The rear shell of a doll's rigid right leg, with calf and heel, is glued to a front shell, and the joined leg is then pushed up over a wooden plug. Heights are from the sole, other sizes from the leg's upright axis.

- The front shell meets it on the axis at the thigh, 9.5 mm behind it at the shin and 7 mm in front of it at the sole.
- The front's tapered pegs are 2.4 mm thick at the joint and 4 long: at 30 mm up, 9.5 behind, 9.4 inward and 4.2 outward; at 104 up, on the axis, 16.2 inward and 10.8 outward.
- The plug is 27.7 mm in diameter, from 116 to 142 mm up. The front shell alone sets its angle.
- The leg ends at 154 mm, and folded cloth fills the top 9 mm inside.
- It carries half of a 10 N standing load, and 10 N sideways on the foot.
- Its colour must match the front; 1,500 a year.

Since the front shell sets the plug's angle, this half needs only a round seat. Two ribs are bored to 28 mm, 0.15 mm clear of the plug all round, and a ledge under the lower one takes the weight. The thigh above 142 mm stays open for the cloth.

I press it in bakelite, with a wall of about 2 mm. The mould draws straight backward. Heel and thigh are the deepest parts, 30 and 20.5 mm from the joint, and like the calf they narrow away from it, so they release without a slide.

The pegs arrive with the moulding error of two separate tools. Their holes are therefore 2.9 mm wide at the joint and 4.5 deep, 0.5 mm over the pegs each way, and glue fills the difference. Each hole sits in a lug of 3 mm radius that grows by 1 degree toward the outer wall.

After pressing, the flash is tumbled off and the shell painted.

CAD program (build123d, mm):

```python
"""Right leg back, mirrored from the left one. The leg's axis stands at x = -26, y = 0; the sole is at z = 0 and the front toward -y."""

import functools
import math
from bisect import bisect
from itertools import accumulate
from build123d import *
from build123d.topology import SkipClean

UP = (Align.CENTER, Align.CENTER, Align.MIN)
CUT = Mode.SUBTRACT


def faired(rows, step, more=0):
    """Rows (z, x0, x1, y0, y1, n) on fair curves through the given ones; step may be a function of z."""
    gaps = [math.hypot(b[0] - a[0], max(abs(v - u) for u, v in zip(a[1:5], b[1:5]))) for a, b in zip(rows, rows[1:])]
    rates = [[(v - u) / h for u, v in zip(a, b)] for a, b, h in zip(rows, rows[1:], gaps)]
    slopes = [rates[0], *([(p * k + q * h) / (h + k) for p, q in zip(a, b)] for a, b, h, k in zip(rates, rates[1:], gaps, gaps[1:])), rates[-1]]
    run = [0, *accumulate(h / (step((a[0] + b[0]) / 2) if callable(step) else step) for a, b, h in zip(rows, rows[1:], gaps))]
    count, out = round(run[-1]) + more, []
    for i in range(count + 1):
        k = min(bisect(run, run[-1] * i / count) - 1, len(gaps) - 1)
        h, t = gaps[k], (run[-1] * i / count - run[k]) / (run[k + 1] - run[k])
        out.append([(1 + 2 * t) * (1 - t) ** 2 * a + t * (1 - t) ** 2 * h * p + t * t * (3 - 2 * t) * b + t * t * (t - 1) * h * q
                    for a, b, p, q in zip(rows[k], rows[k + 1], slopes[k], slopes[k + 1])])
    return out


def oval(row, angle):
    """The point of a section at an angle from its front. n: 2 an ellipse, 3 full; a seventh number is the y at which it is widest."""
    z, x0, x1, y0, y1, n, *seam = row
    s, c, middle = math.sin(angle), math.cos(angle), (y0 + y1) / 2
    r = (abs(s) ** n + abs(c) ** n) ** (-1 / n)
    return ((x0 + x1) / 2 + (x1 - x0) / 2 * r * s, middle - (y1 - y0) / 2 * r * c + (seam[0] - middle if seam else 0) * (1 - (r * c) ** 2), z)


def swell(marks, x, z):
    """Height of the modelling at x, z. A mark is (x, z, half width, half height, rise, bow): a soft mound, or a hollow if its rise is negative."""
    total = 0
    for mx, mz, wide, high, rise, bow in marks:
        u = (x - mx) / wide
        total += rise * math.exp(-u * u - ((z - mz - bow * min(u * u, 4)) / high) ** 2)
    return total


def skin(rows, step, count=20, front=(), back=(), crowd=0.0, shape=None, proud=0.0):
    """A smooth solid along z through rows, with its front and back modelled by marks; crowd draws the section's points to the front, and proud offsets its surface."""
    turns = [2 * math.pi * k / count - math.pi for k in range(count)]

    def point(row, turn):
        angle = turn - crowd * math.sin(turn)
        x, y, z = oval(row, angle)
        facing = math.tanh(3 * math.cos(angle))
        y -= swell(front if facing > 0 else back, x, z) * facing * abs(facing)
        return Vector(shape(x, y, z, angle) if shape else (x, y, z))

    for way, more in ((way, more) for way in (1, -1) for more in range(12)):  # a fair surface is cubic, and closes on itself
        rings = [[point(row, turn) for turn in turns] for row in faired(rows, step, more)]
        if proud:
            rings = [[p + (ring[(k + 1) % count] - ring[k - 1]).cross(above[k] - below[k]).normalized() * proud for k, p in enumerate(ring)]
                     for below, ring, above in zip(rings[:1] + rings, rings, rings[1:] + rings[-1:])]
        solid = Solid.make_loft([Wire([Edge.make_spline(ring, periodic=True, parameters=list(range(count + 1)))]) for ring in rings[::way]])
        surface = solid.faces().filter_by(GeomType.BSPLINE)[0].geom_adaptor()
        if surface.VDegree() <= 3 and surface.IsUClosed():
            break
    return solid


def inset(rows, wall):
    """The rows of the room inside a wall."""
    out = []
    for k, r in enumerate(rows):
        a, b = rows[max(k - 1, 0)], rows[min(k + 1, len(rows) - 1)]
        out.append((r[0], *(r[i] + wall * math.hypot(1, (b[i] - a[i]) / (b[0] - a[0])) * (1 if i % 2 else -1) for i in range(1, 5)), *r[5:]))
    return out


def digit(joints, flat=1.0, shape=None):
    """A finger or toe along z through joints (z, x, y, radius), from its round tip to its root."""
    (z, x, y, r), (z1, x1, y1, _) = joints[:2]
    tip = [(z + (d := r * (1 - math.cos(a))), x + (x1 - x) * d / (z1 - z), y + (y1 - y) * d / (z1 - z), r * math.sin(a)) for a in (0.12, 0.55, 1.05, 1.5)]
    return skin([(z, x - r, x + r, y - r * flat, y + r * flat, 2) for z, x, y, r in tip + joints[1:]], 1.2, 10, shape=shape)


def turned(profile):
    """Inside a BuildPart: revolves a profile of (radius, z) about z. A third number is the radius of an arc that ends at that point."""
    with BuildSketch(Plane.XZ, mode=Mode.PRIVATE) as section:
        with BuildLine():
            for a, b in zip(profile, profile[1:] + profile[:1]):
                RadiusArc(a[:2], b[:2], -b[2]) if len(b) > 2 else Line(a[:2], b[:2])
        make_face()
    revolve(section.sketch, Axis.Z)


DRAFT = 1
WALL = 2
PEG_D, PEG_L, PEG_PLAY, LUG_R = 2.5, 4, 0.5, 3
FRONT, BACK = -1, 1


def rise(run, degrees):
    return run * math.tan(math.radians(degrees))


def seam_of(rows, shape=lambda x, y, z, angle: (x, y, z)):
    """The (y, z) at which rows are widest."""
    return [shape(*oval(row, math.pi / 2), math.pi / 2)[1:] for row in rows]


def side_of(seam, way, reach=120):
    """All that lies in front of a seam, or behind it."""
    (y0, z0), (y1, z1) = seam[0], seam[-1]
    with BuildPart(mode=Mode.PRIVATE) as side:
        with BuildSketch(Plane.YZ):
            Polygon((y0, z0 - reach), *seam, (y1, z1 + reach), (way * reach, z1 + reach), (way * reach, z0 - reach), align=None)
        extrude(amount=reach, both=True)
    return side.part


def slab(low, high, draft=DRAFT, y=0.0, reach=70):
    """All between two heights on a seam at y. Away from the seam it thins by the draft; a rib, whose draft is negative, thickens."""
    lean = rise(reach, draft)
    with BuildPart(mode=Mode.PRIVATE) as layer:
        with BuildSketch(Plane.YZ):
            Polygon((y, low), (y + reach, low + lean), (y + reach, high - lean), (y, high), (y - reach, high - lean), (y - reach, low + lean), align=None)
        extrude(amount=reach, both=True)
    return layer.part


def posts(at, radius, gap=0.0, length=30):
    """Inside the BuildPart of a room: leaves a drafted post in each half, which ends gap short of the seam."""
    for way in (FRONT, BACK):
        with Locations(Plane(Vector(at) + Vector(0, way * gap, 0), x_dir=(math.copysign(1, Vector(at).X), 0, 0), z_dir=(0, way, 0))):
            Cone(radius, radius + rise(length, DRAFT), length, align=UP, mode=CUT)


def pins(pegs, way):
    """The front half's pegs, or the holes for them in the back."""
    d, length = (PEG_D, PEG_L) if way == FRONT else (PEG_D + PEG_PLAY, PEG_L + PEG_PLAY)
    with BuildPart(mode=Mode.PRIVATE) as pin:
        tip = d / 2 - rise(length + PEG_D, DRAFT)
        turned([(0, -PEG_D), (d / 2, -PEG_D), (tip, length - 0.4), (tip - 0.4, length), (0, length)])
    return [Pos(peg) * Rot(-90, 0, 0) * pin.part for peg in pegs]


def half_of(shell, way):
    """A shell is its outer form, the room inside it, its seam and the places of its pegs."""
    form, room, seam, pegs = shell
    with SkipClean(), BuildPart() as half:
        add(form, clean=False)
        add(side_of(seam, way), clean=False, mode=Mode.INTERSECT)
        add(room, clean=False, mode=CUT)
        add(pins(pegs, way), clean=False, mode=Mode.ADD if way == FRONT else CUT)
    return half.part


LEG_X = 26
LEG_TOP, CUFF_Z, CUFF_R, THIGH_R = 154, 143, 20, 20.5
TOE_OUT = {1: 1, -1: 7}  # side 1 is the doll's left
LEG = [(-1, 15.4, 34.4, -20, 18, 2.6, -7), (1.2, 12.8, 37.1, -23, 22, 2.7, -7), (4, 12.1, 37.8, -24.5, 23.4, 2.7, -7), (7.2, 12.2, 37, -22.2, 23.6, 2.6, -6), (10.5, 12.6, 35.5, -17, 23.2, 2.5, -3.5),
       (14.5, 12.6, 34, -9.8, 22.4, 2.3, 1.5), (19.5, 12.6, 33.4, -3.8, 21.4, 2.2, 6.5), (26, 12.4, 33.6, -2, 21, 2.1, 9.5), (34, 12, 35.4, -2.6, 21.4, 2.1, 9.5), (44, 11.3, 38.3, -4.6, 22.8, 2.1, 9),
       (55, 10.6, 40.6, -7.2, 24.2, 2.1, 8.5), (66, 10, 41.8, -9.6, 24.2, 2.1, 7.3), (77, 9.4, 41.5, -11.6, 22, 2.1, 5.2), (88, 7.6, 39.8, -14.6, 18, 2.1, 1.7), (98, 6.2, 40, -17.6, 16, 2.15, 0),
       (110, 5.2, 42, -19.4, 17.2, 2.15, 0), (122, 5.3, 44.4, -20.2, 19.2, 2.1, 0), (130, 5.4, 45.9, -20.5, 20.2, 2.05, 0),
       *[(z, LEG_X - r, LEG_X + r, -r, r, 2, 0) for z, r in ((137, THIGH_R), (CUFF_Z, CUFF_R), (149, CUFF_R), (LEG_TOP + 1, CUFF_R))]]
LEG_ROOM = [(1, 19, 31, -13, 14, 2.4, -7), (3, 16.2, 33.8, -17.4, 18.4, 2.5, -7), (5, 14.6, 35.2, -20, 20.8, 2.6, -7), (7.6, 14.5, 34.6, -18, 21.4, 2.6, -6), *inset(LEG, WALL)[4:],
            (LEG_TOP + 30, *inset(LEG, WALL)[-1][1:])]
LEG_PEGS = [(16.6, 9.5, 30), (30.2, 9.5, 30), (9.8, 0, 104), (36.8, 0, 104)]
KNEE = [(23, 98, 10, 8, 2.2, 0), (23, 88, 10, 3.4, -1, 5), (23, 108, 10, 3, -0.4, -2), (24.5, 60, 4, 22, 0.7, 0)]
TOES = [[(-33.2, 16.6, 4.5, 3.5), (-26.5, 16.8, 4.7, 4), (-20, 17.2, 5.1, 4.6), (-13, 17.8, 5.6, 5.1), (-6, 19.5, 6, 4.5)],  # y, x, height, radius
        [(-32.6, 22.1, 3.9, 2.9), (-26.5, 22.1, 4.3, 3.5), (-20, 22, 5.1, 4.5), (-13, 22, 6.2, 5.6), (-6, 22, 6.5, 5)],
        [(-31, 26.5, 3.8, 2.8), (-25, 26.4, 4.2, 3.4), (-19, 26.1, 5, 4.3), (-12.5, 25.8, 6, 5.4), (-6, 25, 6.5, 5)],
        [(-28.6, 30.8, 3.7, 2.7), (-23, 30.6, 4, 3.2), (-17.5, 30.2, 4.7, 4), (-11.5, 29.6, 5.4, 4.8), (-5, 28, 6, 4.5)],
        [(-25.2, 34.5, 3.8, 2.4), (-20.8, 34.4, 3.9, 2.8), (-16.5, 34, 4.2, 3.3), (-11.5, 33.5, 4.5, 3.6), (-4, 31.5, 5, 3.5)]]
PLUG_D = 28
PLUG_L = 26
PLUG_TOP = 142
PLUG_FLAT = 12
PLUG_LEAD = 0.8
LEG_RIB = 3


@functools.cache
def leg_form():
    with BuildPart(mode=Mode.PRIVATE) as form:
        add(skin(LEG, lambda z: min(1.6 + z / 20, 3.2), 32, front=KNEE, crowd=0.25))
        add([slab(-10, 0, -DRAFT, LEG[0][6]), slab(LEG_TOP, LEG_TOP + 10, -DRAFT)], mode=CUT)
        for joints in TOES:
            add(Rot(-90, 0, 0) * digit([(y, x, -high, r) for y, x, high, r in joints]))
    return form.part


@functools.cache
def leg_shell(side):
    """On +x."""
    seat = PLUG_TOP - PLUG_L
    with BuildPart(mode=Mode.PRIVATE) as socket:
        turned([(0, seat - 4), (PLUG_D / 2 - 2, seat - 4), (PLUG_D / 2 - 2, seat - 0.1), (PLUG_D / 2, seat + 0.1), (PLUG_D / 2, PLUG_TOP - PLUG_LEAD), (PLUG_D / 2 + 2 * PLUG_LEAD, PLUG_TOP + PLUG_LEAD),
                (0, PLUG_TOP + PLUG_LEAD)])
    with BuildPart(mode=Mode.PRIVATE) as key:
        with Locations(Rot(0, 0, -TOE_OUT[side]) * Pos(PLUG_FLAT, 0, seat - 5)):
            Box(PLUG_D, PLUG_D, PLUG_L + 10, align=(Align.MIN, Align.CENTER, Align.MIN))
        split(bisect_by=Plane.XZ)
    with BuildPart(mode=Mode.PRIVATE) as bed:
        add(Rot(0, 0, 90) * socket.part)
        add(key.part, mode=CUT)
    with BuildPart(mode=Mode.PRIVATE) as room:
        add(skin(LEG_ROOM, lambda z: min(2 + z / 20, 4), 20, front=KNEE[:2]))
        add([slab(-10, WALL, -DRAFT, LEG[0][6]), slab(seat - WALL, seat + LEG_RIB, -DRAFT), slab(PLUG_TOP - LEG_RIB - PLUG_LEAD, PLUG_TOP, -DRAFT)], mode=CUT)
        add(Pos(LEG_X, 0, 0) * bed.part)
        for peg in LEG_PEGS:
            posts(peg, LUG_R)
    return leg_form(), room.part, seam_of(LEG[1:]), LEG_PEGS


@functools.cache
def make_left_leg_back():
    return half_of(leg_shell(1), BACK)


result = mirror(make_left_leg_back(), Plane.YZ)
```
